A folding cloth cover closes the top of a slide housing, and its stiffening ribs need something to slide on. Your part runs along the inside of a 3 mm steel side wall, folded inward at its foot, that is 2,155 mm long and 220 mm high; there is one on each wall. The ribs' lower edges run 154 mm above the deck, and their ends stop 1 mm short of the wall.

The moving saddle passes 62 mm from the wall's inner face, so stay clear of it. Both covers together weigh 6.5 kg, half of it on each side, and they travel 1,000 mm to and fro all day. Weld dust gets in and shouldn't pile up enough to jam the ribs. We need 80 a year, two per machine.

Each side carries only 32 N, spread over nearly 2 m, so the smallest bar that welds without fuss will do: S235 flat, 15 × 5 mm, sawn to 2,135 mm. That is 10 mm short of the wall at each end.

It lies flat with one long edge against the wall, its top 154 mm above the deck. Weld it along the underside only: a bead on top would lift the ribs, whose ends run 1 mm from the wall. The ribs then rest on 14 mm of its width, enough to stay on if the cover shifts sideways by a few millimetres. The inner edge stays 47 mm from the saddle. Being narrow, the ledge also holds little dust.

A lip folded into the wall sheet would save a part, but the wall already has a foot bend, and it continues 66 mm above the ledge. A welded bar leaves it a simple fold and stiffens it along its whole length.

The model, in build123d:

```python
"""Bellows ledge. The origin is the middle of its underside, 149 mm above the deck; y runs along the wall."""

import math
from functools import cache
from types import SimpleNamespace as Sizes
from build123d import *

PITCH = {3: 0.5, 4: 0.7, 5: 0.8, 6: 1, 8: 1.25, 10: 1.5, 12: 1.75, 16: 2, 20: 2.5}
EDGE = 0.5
WAYS = {"+X": (1, 0, 0), "-X": (-1, 0, 0), "+Y": (0, 1, 0), "-Y": (0, -1, 0), "+Z": (0, 0, 1), "-Z": (0, 0, -1)}
CUT = Mode.SUBTRACT


def point(axis, level, u=0, v=0):
    """The point at that level along an axis; u and v are the other two coordinates, in the order x, y, z."""
    return {"X": (level, u, v), "Y": (u, level, v), "Z": (u, v, level)}[axis[-1]]


def facing(way, level, at=(0, 0)):
    """The place whose z looks that way."""
    return Plane(point(way, level, *at), (0, 1, 0) if way[-1] == "X" else (1, 0, 0), WAYS[way]).location


def rectangle(u0, u1, v0, v1, r=0):
    return [(u0, v0, r), (u1, v0, r), (u1, v1, r), (u0, v1, r)]


def square(wide, high, r=0, about=(0, 0)):
    return rectangle(about[0] - wide / 2, about[0] + wide / 2, about[1] - high / 2, about[1] + high / 2, r)


def below(h, depth):
    """The level that lies so deep under the mouths."""
    return h.level - depth * sum(WAYS[h.way])


HOUSING = Sizes(wide=1010, ends=(-1304, 1215), open=(-1025, 1130), high=233, side=220, sheet=3, round=50, slot=(8, 18, 200), foot=40, frame=80, ledge=(15, 5))  # foot, frame and the ledge that carries the bellows
WALL_LENGTH = HOUSING.open[1] - HOUSING.open[0]


@cache
def face_of(points):
    edges, ends = [], []
    for before, (u, v, *radius), after in zip(points[-1:] + points[:-1], points, points[1:] + points[:1]):
        p = Vector(u, v)
        a, b = (Vector(*before[:2]) - p).normalized(), (Vector(*after[:2]) - p).normalized()
        if radius and radius[0]:
            half = math.radians(a.get_angle(b)) / 2
            run = radius[0] / math.tan(half)
            ends.append((p + a * run, p + (a + b).normalized() * (radius[0] / math.sin(half) - radius[0]), p + b * run))
        else:
            ends.append((p, None, p))
    for (start, middle, end), following in zip(ends, ends[1:] + ends[:1]):
        if middle is not None:
            edges.append(Edge.make_three_point_arc(start, middle, end))
        if (following[0] - end).length > 1e-6:
            edges.append(Edge.make_line(end, following[0]))
    return Face(Wire(edges))


def outline(points):
    """A face from corners (u, v) or (u, v, radius)."""
    return face_of(tuple(tuple(p) for p in points))


def prism(axis, shape, a, b, mode=Mode.ADD):
    """Extrudes an outline from level a to level b along an axis."""
    plane = {"X": Plane.YZ.offset(a), "Y": Plane.XZ.offset(-a), "Z": Plane.XY.offset(a)}[axis]
    face = outline(shape) if isinstance(shape, list) else shape
    return extrude(face.moved(plane.location), amount=b - a, dir=WAYS["+" + axis], mode=mode)


def drill(*sets, frame=Location()):
    """Cuts sets of holes. A blind thread has three pitches of core hole under it."""
    tools = []
    for h in sets:
        steps = [(h.d, h.depth), *([h.seat] if h.seat else [])]
        if h.kind == "tap" and not h.through:
            steps.append((h.d - PITCH[h.d], h.depth + 3 * PITCH[h.d]))
        for at in h.at:
            tools += [Solid.make_cylinder(d / 2, deep, Plane(facing(h.way, below(h, deep), at))) for d, deep in steps]
            if h.kind == "bore" and h.lead:
                tools.append(Solid.make_cone(h.d / 2, h.d / 2 + EDGE, EDGE, Plane(facing(h.way, below(h, EDGE), at))))
    add([tool.moved(frame) for tool in tools], mode=CUT)


def plate(plan, thick, *sets, windows=()):
    with BuildPart() as piece:
        prism("Z", plan, 0, thick)
        for window in windows:
            prism("Z", window, 0, thick, CUT)
        if sets:
            drill(*sets)
    return piece.part


@cache
def make_bellows_ledge():
    return plate(square(HOUSING.ledge[0], WALL_LENGTH - 20), HOUSING.ledge[1])


result = make_bellows_ledge()
```
